In a heat-sealing press, this part carries the upper hot bar between two moving posts and pulls it down with up to 880 N. From the middle of its underside, 16 mm posts with M8 threads in their ends stand at x ±122, their end faces 3 above the underside. Below it hangs a mica strip 200 x 20 with the bar, held by M5 screws at x 0, ±43 and ±86. Pads 17.97 across and 9 high, pressed down by M6 set screws at x ±64.5 with 5.4 kN each against the bar's screws, level the bar. An M4 screw from below, at x 107 and y -5, holds a tie saddle for the bar's leads. The part may run 60 K warmer than the posts' base and must not force them apart; at x -122 a sleeve 11.2 across with a 16 mm flange is provided, 9.15 long below the flange, which stands on the post's end. There is 280 of room lengthways. Yearly: 200.

Heat settles the ends. Over 244 between posts, aluminium 60 K warmer grows 244 x 23e-6 x 60 = 0.34 mm. So the right post is clamped in a round 16 mm seat, while the left one stands in a slot 17.5 long. The sleeve there has a 12.5 hole, which lets the beam float 0.65 each way. The sleeve takes the screw's preload, and its flange sits over the floor of a 10 deep counterbore.

The body is 6061-T6 flat bar, 270 x 30 x 22, milled and anodised. The pads' 18 mm bores, 9.2 deep, are the weakest sections. The press bends them with 440 N x 57.5 mm and the bar's screws with 2.7 kN x 21.5 mm, together 83 N·m or about 70 MPa.

The bar's screws pass through 6 mm holes with heads sunk 7. Both post seats and both pad bores are cut in one set-up with the underside, which keeps the bar square to the posts.

CAD program (CadQuery, mm):

```python
"""Beam. Clamped to the right post. Its left end slides under a sleeve's flange, so that the warm beam doesn't spread the posts."""

import cadquery as cq

PITCH = {3: 0.5, 4: 0.7, 5: 0.8, 6: 1, 8: 1.25, 10: 1.5}  # ISO 261
CLEAR = {3: 3.4, 4: 4.5, 5: 5.5, 6: 6.6, 8: 9, 10: 11}  # ISO 273
COUNTERBORE = {4: 8, 5: 9.5, 6: 11, 8: 14.5}
POST_X, POST_D, POST_SEAT = 122, 16, 3
FLOAT_SEAT = (POST_D + 1.5, POST_D + 0.04)
FLOAT_HOLE = 12.5
FLOAT_COUNTERBORE = 17.5
FLOAT_SINK = 10
BAR_SCREWS = [(43 * k, 0) for k in range(-2, 3)]
SADDLE_THREAD = 9.5
BEAM_SADDLE = (107, -5)
BAR_HOLE, BAR_COUNTERBORE = 6, 10  # round the bars' screws: room for the hot bar to grow
UPPER_SINK = 7
POST_SINK = 8.5
BEAM_L = 270
BEAM_W = 30
BEAM_H = 22
JACK_X = 64.5
PAD_D = 18
PAD_H = 9
PAD_POCKET = PAD_H + 0.2
SIDES = (-1, 1)


def tapped(body, point, d, depth):
    """A blind thread, drilled three pitches deeper."""
    body = body.pushPoints([point]).circle(d / 2).cutBlind(depth)
    drill = round(d - PITCH[d], 1)
    return body.pushPoints([point]).circle(drill / 2).cutBlind(depth + 3 * PITCH[d])


# The underside
beam = (
    cq.Workplane("XY")
    .box(BEAM_L, BEAM_W, BEAM_H, centered=(True, True, False))
    .pushPoints([(POST_X, 0)])
    .circle(POST_D / 2)
    .cutBlind(POST_SEAT)
    .pushPoints([(-POST_X, 0)])
    .slot2D(*FLOAT_SEAT)
    .cutBlind(POST_SEAT)
    .pushPoints([(s * JACK_X, 0) for s in SIDES])
    .circle(PAD_D / 2)
    .cutBlind(PAD_POCKET)
)
beam = tapped(beam, BEAM_SADDLE, 4, SADDLE_THREAD)

# The top
beam = (
    beam.faces(">Z")
    .workplane(origin=(0, 0, BEAM_H))
    .pushPoints([(POST_X, 0)])
    .cboreHole(CLEAR[8], COUNTERBORE[8], POST_SINK)
    .pushPoints([(-POST_X, 0)])
    .cboreHole(FLOAT_HOLE, FLOAT_COUNTERBORE, FLOAT_SINK)
    .pushPoints(BAR_SCREWS)
    .cboreHole(BAR_HOLE, BAR_COUNTERBORE, UPPER_SINK)
    .pushPoints([(s * JACK_X, 0) for s in SIDES])
    .hole(6)  # tapped through
)

result = beam
```
